Thirteen of these stand between the two hub plates of a drone and keep them parallel, 48 mm apart face to face, while arms and legs try to buckle them. Each plate is 2 mm thick with a 3.4 mm hole at every spacer, the upper hole straight over the lower. M3 × 8 screws come through from outside and are tightened to 0.9 N m.

The tightest place is near the middle: there the spacer's axis is 60 mm from the hub's centre, and a round circuit board reaches out to 55 mm. Battery leads are tied to four of the spacers. The aircraft works outdoors. We need 520 a year, all the same.

One length serves all thirteen places, so this is a plain round post, turned from 6 mm 6061-T6 bar and anodised. It is faced to 48 mm, because that length holds the plates apart.

The diameter sits between two limits. The board leaves 5 mm from the axis, and a 3 mm radius keeps 2 mm clear of it. Round an M3 thread, 6 mm leaves a 1.5 mm wall.

The end face must carry the screw. At 0.9 N m an M3 pulls about 0.9 / (0.2 × 0.003) = 1,500 N. Between the plate's 3.4 mm hole and the 0.3 mm edge chamfer there are 13.8 mm² of face, so the pressure is about 109 MPa, which 6061-T6 bears.

An M3 × 8 reaches 6 mm past the plate. The threads are 7 mm deep, with 2 mm more for chips, so the screw clamps before it bottoms.

The model, in CadQuery:

```python
"""Hub spacer."""

import math
import cadquery as cq


def tan(a):
    return math.tan(math.radians(a))


HUB_GAP = 48
PITCH = {2.5: 0.45, 3: 0.5, 4: 0.7, 6: 1, 7: 0.75, 8: 0.5}
M3_DEPTH = 7
CHIP_ROOM = 2
BREAK = 0.3
SPACER_D = 6


def tapped(size, depth):
    """A tapped hole from z = 0 down, with its chip room and drill point."""
    r, core, floor = size / 2, (size - PITCH[size]) / 2, -depth - CHIP_ROOM
    return (
        cq.Workplane("XZ")
        .polyline([
            (0, 0), (r, 0), (r, -depth),
            (core, -depth), (core, floor), (0, floor - core * tan(31)),
        ])
        .close()
        .revolve(360, (0, 0, 0), (0, 1, 0))
    )


length = HUB_GAP
hole = tapped(3, M3_DEPTH)

spacer = (
    cq.Workplane("XY")
    .circle(SPACER_D / 2)
    .extrude(length)
    .faces("|Z")
    .edges()
    .chamfer(BREAK)
    .cut(hole.translate((0, 0, length)))
    .cut(hole.rotate((0, 0, 0), (1, 0, 0), 180))
)

result = spacer
```
